The left outer wing of a drone is foam and pushes onto the aircraft by hand. Its root needs a hard end that locates it and keeps it from sliding off. Datum: the joint's plane; y aft from the nose, z up, depth outboard.

- **Wing:** a notch from y 223 to 352, 28.5 mm deep, and a carbon tube of 8 mm at y 326, z -5.4. The tube takes the lift and alone sets the wing's place along the chord. Two foam tongues, 4.6 x 17 mm at (272, -0.3) and 5 x 11 mm at (317.9, -4.3), stand in the notch from its floor to a depth of 23.65 mm, where they are glued to the part.
- **Pylon hub:** of PC-ABS, bulges 22 mm into the notch between y 231.5 and 343, with 3.9 mm pins at (252, 1.2) and (292, -1.9), 4 mm long.
- **Body side:** of glass-filled nylon, with holes of 3.9 x 3.3 mm at (228, 1.5) and (346.8, -5), and 4.7 x 2.45 mm slots whose outer faces lie at (228, 8.4), (228, -5.4) and (346.8, -10.4). All are 10 mm deep and open behind.

A straight pull of about 40 N should free the wing. Humidity varies. 3,000 a year.

Five features must line up over a pitch of 119 mm, in dry air and damp. The body side's nylon swells by some 0.3%, or 0.36 mm over that pitch. Its holes are 0.9 mm longer along the chord than the pins and snaps, so they give 0.45 mm either way and take that up. PC-ABS hardly swells, so the part keeps its pitch with the hub's pins, and it is springy enough for snaps. It is injection moulded as a channel with 1.4 mm walls that wraps the hub with 0.25 mm of play and opens toward the foam.

Two pointed pins, 3 mm thick and 16.5 mm long, enter first and set the height. They lead the snaps by 2.8 mm, so no snap has to find its own slot.

Each of the three snaps is 1.5 mm thick with a 0.8 mm barb. Bending it by that much strains its root by 1.5 x 1.5 x 0.8 / 10.5² = 1.6%; repeated use is to be tested. The barbs' backs slope at 55 degrees, so they draw the joint shut yet let go to a straight pull. I estimate 40 N.

A sleeve holds the tube. The slots for the hub's pins are 0.9 mm longer along the chord, so only the tube locates that way.

The model, in CadQuery:

```python
"""Wing rib left."""

import math
import cadquery as cq

PYLON_X = 235                       # plane in which stub wing, pylon and outer wing meet
BODY_LENGTH = 422
TRAILING_Y, TRAILING_Z = 380, -8
SEAM_KNEE_Y = 288                   # behind this the seam of the shells falls to the trailing edge
SEAM_SLOPE = TRAILING_Z / (TRAILING_Y - SEAM_KNEE_Y)
EDGE_THICKNESS = 3                  # blunt trailing edge
MEAN_LINE_SLOPE, REFLEX_AT = 0.16, 0.7      # at the nose; fraction of the chord, for trim at 17 m/s
CREASE_X = 44                       # edge of the flat back
NOSE_OUTLINE = [(0, 0), (9, 0.4), (17, 1.5), (31, 7), (44, 20), (55, 43), (64, 78), (72.5, 120), (79.5, 159), (82, 167), (86, 173),
                (93, 177.2), (105, 180.2), (170, 192.3), (PYLON_X, 204.5)]
TAIL_OUTLINE = [(0, BODY_LENGTH), (9, 421.6), (18, 420), (35, 413.5), (54, 401), (65, 393.5), (79, 384), (92, 380.4), (105, TRAILING_Y), (PYLON_X, TRAILING_Y)]
BODY_ROWS = [(0, 0, -2, -6, 2, 0), (4, 25, 3.5, -13, 2.3, 0), (14, 39, 10.5, -40, 2.7, 0), (26, 48, 17, -61, 2.9, 0), (43, 55, 25, -67, 2.9, 0),
             (60, 59.8, 31, -67.5, 2.6, 0), (76, 63.5, 35.5, -66, 2.4, 0), (98, 68.2, 40, -57.5, 2.8, 0), (127, 73.8, 44, -55, 2.85, 0),
             (159, 79.5, 45.5, -52.5, 2.9, 0), (195, 87, 44, -50, 3, 0), (240, 91, 38.5, -48, 3.3, 1.5), (280, 89, 33, -47, 3.8, 4),
             (325, 84, 26, -45.5, 4.1, 4.5), (352, 80, 20.5, -41.5, 3.7, 4), (375, 74, 11, -32, 2.9, 3), (400, 62, -2, -21, 2.4, 1), (BODY_LENGTH, 40, -12.5, -14.5, 2, 0)]
NOSE_DROOP = [(0, -3.5), (20, -1.4), (44, 0), (60, 0)]     # (y, z) of the chine
CHINE_ROUND = [(0, 4.5), (30, 3.5), (55, 2), (80, 1.5)]     # (x, height of its rounding)
BACK_FULLNESS = 2.35
BLEND = 2.4                         # the lower, the wider the fillet between fuselage and wing
WING_THICKNESS = [(0, 5), (55, 5), (72, 13), (86, 25), (100, 26), (PYLON_X, 22)]   # (x, thickness)
HUB_FRONT, HUB_REAR, HUB_HALF, HUB_CORNER = 231.5, 343, 22, 23
DRAFT = 1.5
RIB_DRAFT = 0.6
FULLNESS = 0.62                     # of a rounding: 0.55 is an ellipse
SADDLE_FRONT, SADDLE_REAR, SADDLE_HALF, SADDLE_CORNER = 223, 352, 28.5, 29
HUB_PLAY = 0.25
WEB = HUB_HALF + HUB_PLAY           # face of a rib's web
RIB_WALL = 1.4
TUBE_PLAY = 0.15                    # round spar and wing tube, where they are glued
TUBE_Y = 326
TUBE_Z = -5.4
TUBE_D = 8
HUB_PINS = [(252, 1.2), (292, -1.9)]
HUB_PIN_D = 4
FRONT_LATCH_Y, REAR_LATCH_Y, LATCH_DEPTH = 228, 346.8, 10
LATCH_SLACK = 0.9
LATCH_PLAY = 0.3
LATCH_PINS, LATCH_PIN_D, LATCH_PIN_LENGTH, LATCH_PIN_POINT = [(FRONT_LATCH_Y, 1.5), (REAR_LATCH_Y, -5)], 3, 16.5, 2.5
SNAPS = [(FRONT_LATCH_Y, 8.4, 1), (FRONT_LATCH_Y, -5.4, -1), (REAR_LATCH_Y, -10.4, -1)]     # y, z of the barbed face, and the way it looks
SNAP_WIDTH, SNAP_THICKNESS, SNAP_NOSE, SNAP_BARB = 3.8, 1.5, 3.8, 0.8
SNAP_RELEASE = 55                   # angle of the barbs' backs: they draw the ribs together, and a straight pull of about 40 N frees the wing
SNAP_CATCH = LATCH_DEPTH - 0.1


def slope(degrees):
    return math.tan(math.radians(degrees))


def curve(table, column=1):
    """A smooth function through a table's rows that never overshoots them."""
    xs, ys = [r[0] for r in table], [r[column] for r in table]
    rates = [(d - c) / (b - a) for a, b, c, d in zip(xs, xs[1:], ys, ys[1:])]
    slopes = [rates[0], *(2 * p * q / (p + q) if p * q > 0 else 0 for p, q in zip(rates, rates[1:])), rates[-1]]

    def value(x):
        k = min(max(sum(a <= x for a in xs) - 1, 0), len(xs) - 2)
        h = xs[k + 1] - xs[k]
        t = min(max((x - xs[k]) / h, 0), 1)
        return (1 - t) ** 2 * ((1 + 2 * t) * ys[k] + t * h * slopes[k]) + t * t * ((3 - 2 * t) * ys[k + 1] + (t - 1) * h * slopes[k + 1])
    return value


leading_y, trailing_y, wing_thickness = curve(NOSE_OUTLINE), curve(TAIL_OUTLINE), curve(WING_THICKNESS)
half_width, back_z, keel_z, belly_fullness, flank_hollow = (curve(BODY_ROWS, k) for k in range(1, 6))
nose_droop, chine_round = curve(NOSE_DROOP), curve(CHINE_ROUND)


def seam_z(y):
    """Height of the seam between the body shells."""
    return max(y - SEAM_KNEE_Y, 0) * SEAM_SLOPE


def aerofoil(u, chord, thickness, fall):
    """Upper and lower height at the fraction u of the chord: NACA four-digit thickness on a reflexed mean line, with a blunt trailing edge."""
    half = 5 * thickness * (0.2969 * u ** 0.5 - 0.126 * u - 0.3516 * u ** 2 + 0.2843 * u ** 3 - 0.1036 * u ** 4) + EDGE_THICKNESS / 2 * u
    middle = MEAN_LINE_SLOPE * chord * u * (1 - u) * (1 - u / REFLEX_AT) - fall * u
    return middle + half, middle - half


def skin_z(x, y):
    """Upper and lower height of the centre body: fuselage and wing, blended."""
    x = abs(x)
    front, rear = leading_y(x), trailing_y(x)
    u = min(max((y - front) / (rear - front), 0), 1)
    share = (wing_thickness(x) - wing_thickness(0)) / (wing_thickness(PYLON_X) - wing_thickness(0))
    share = min(share, 1)
    base = nose_droop(y) + seam_z(rear) * u * share + seam_z(y) * (1 - share)
    wing = aerofoil(u, (rear - front) * share, wing_thickness(x), 0)
    across = min(x / max(half_width(y), 1e-3), 1)
    flank = max(x - CREASE_X, 0) / max(half_width(y) - CREASE_X, 1)
    nose = math.sqrt(1 - math.exp(-max(y - front, 0) / 3))
    ends, lip = nose * (1 - max(1 - (rear - y) / 14, 0) ** 2), nose * chine_round(x) * (1 - u) ** 4
    back = (back_z(y) - base) * (1 - across ** BACK_FULLNESS) - flank_hollow(y) * 4 * flank * max(1 - flank, 0)
    belly = (base - keel_z(y)) * (1 - across ** belly_fullness(y))
    blend = lambda a, b: (max(a * ends, 0) ** BLEND + abs(b) ** BLEND + lip ** BLEND) ** (1 / BLEND)
    return base + blend(back, wing[0]), base - blend(belly, wing[1])


def peg(y, z, start, end, d, draft):
    """A round peg or hole along the span, d across at its start and widening by the draft toward its end."""
    length = abs(end - start)
    way = cq.Vector(math.copysign(1, end - start), 0, 0)
    return cq.Workplane(obj=cq.Solid.makeCone(d / 2, d / 2 + length * slope(draft), length, cq.Vector(start, y, z), way))


def pad(y, z, start, end, size, draft):
    """The same with a rectangular section."""
    grow = 2 * abs(end - start) * slope(draft)
    return (
        cq.Workplane("YZ", origin=(start, y, z))
        .rect(*size)
        .workplane(offset=end - start)
        .rect(size[0] + grow, size[1] + grow)
        .loft(ruled=True)
    )


def pointed_pin(y, z, start, end, d, point):
    """Along the span, with draft, and with a cone at its end."""
    shoulder, neck = end - math.copysign(point, end - start), d - 2 * (abs(end - start) - point) * slope(RIB_DRAFT)
    tip = peg(y, z, shoulder, end, neck, -math.degrees(math.atan(neck / 3.5 / point)))
    return peg(y, z, start, shoulder, d, -RIB_DRAFT).union(tip)


def plan_prism(front, rear, half, corner, reach=40):
    """One side of a hub's or saddle's outline in plan, through the whole wing and a little past the pylon's plane."""
    lean = slope(DRAFT) * half * FULLNESS
    return (
        cq.Workplane("XY", origin=(0, 0, -reach))
        .moveTo(0, front)
        .bezier([(half * FULLNESS, front + lean), (half, front + corner * (1 - FULLNESS)), (half, front + corner)], includeCurrent=True)
        .lineTo(half, rear - corner)
        .bezier([(half, rear - corner * (1 - FULLNESS)), (half * FULLNESS, rear - lean), (0, rear)], includeCurrent=True)
        .lineTo(-2, rear + 0.05)
        .lineTo(-2, front - 0.05)
        .close()
        .extrude(2 * reach)
    )


def hub_prism(grow):
    return plan_prism(HUB_FRONT - grow, HUB_REAR + grow, HUB_HALF + grow, HUB_CORNER + grow)


def saddle_prism():
    return plan_prism(SADDLE_FRONT, SADDLE_REAR, SADDLE_HALF, SADDLE_CORNER)


def rib_skin(wall=0.0):
    """The wing's section over the saddle, drawn out with draft; with wall, the room between a rib's flanges."""
    spots = [SADDLE_FRONT - 4 + k * (SADDLE_REAR - SADDLE_FRONT + 8) / 12 for k in range(13)]
    ends = []
    for depth in (wall, SADDLE_HALF + 4):
        upper, lower = [[(y, skin_z(PYLON_X, y)[side] + up * (depth * slope(RIB_DRAFT) - wall)) for y in spots] for side, up in enumerate((1, -1))]
        section = cq.Workplane("YZ", origin=(depth, 0, 0)).spline(upper).lineTo(*lower[-1]).spline(lower[::-1]).close()
        ends.append(section.val())
    return cq.Workplane(obj=cq.Solid.makeLoft(ends, True))


def rib_room(wall):
    return rib_skin(wall).cut(hub_prism(HUB_PLAY + wall))


def rib_blank():
    """A channel bent round the hub, open toward the foam. Its ends are as thin as its other walls."""
    return rib_skin().intersect(saddle_prism()).cut(hub_prism(HUB_PLAY)).cut(rib_room(RIB_WALL))


def barb_crest(at, height, release):
    return at + height / slope(release)


def barb(y, z, up, at, length, height, width, release):
    """A barb on a face at z that looks up or down: its back catches at the depth -at, and after a land it runs out in a lead-in."""
    crest = barb_crest(at, height, release)
    ramp = [(-barb_crest(at, -0.5, release), z - up * 0.5), (-crest, z + up * height), (-crest - 0.3, z + up * (height - 0.03)), (-at - length, z - up * 0.2), (-at - length, z - up * 0.5)]
    return cq.Workplane("XZ", origin=(0, y, 0)).polyline(ramp).close().extrude(width / 2, both=True)


def wing_rib():
    part = rib_blank()
    # Sleeve of the wing tube, and slots for the hub's pins
    sleeve = peg(TUBE_Y, TUBE_Z, SADDLE_HALF - 0.6, WEB - 3, TUBE_D + 2.4, RIB_DRAFT).cut(hub_prism(HUB_PLAY + RIB_WALL / 2))
    part = part.union(sleeve).cut(peg(TUBE_Y, TUBE_Z, WEB - 3, SADDLE_HALF + 1, TUBE_D + TUBE_PLAY, RIB_DRAFT))
    slot_width = HUB_PIN_D + LATCH_PLAY
    part = part.cut(
        cq.Workplane("YZ", origin=(WEB - 2, 0, 0))
        .pushPoints(HUB_PINS)
        .slot2D(LATCH_SLACK + slot_width, slot_width)
        .extrude(5)
    )
    # Pins and snaps that enter the ends of the body rib; the pins are the longer, and lead the snaps in
    for y, z in LATCH_PINS:
        part = part.union(pointed_pin(y, z, 0, -LATCH_PIN_LENGTH, LATCH_PIN_D, LATCH_PIN_POINT))
    for y, z, up in SNAPS:
        part = part.union(pad(y, z - up * SNAP_THICKNESS / 2, 0, -SNAP_CATCH - SNAP_NOSE, (SNAP_WIDTH, SNAP_THICKNESS), -RIB_DRAFT))
        part = part.union(barb(y, z, up, SNAP_CATCH, SNAP_NOSE, SNAP_BARB, SNAP_WIDTH - 0.5, SNAP_RELEASE))
    return part


result = wing_rib()
```
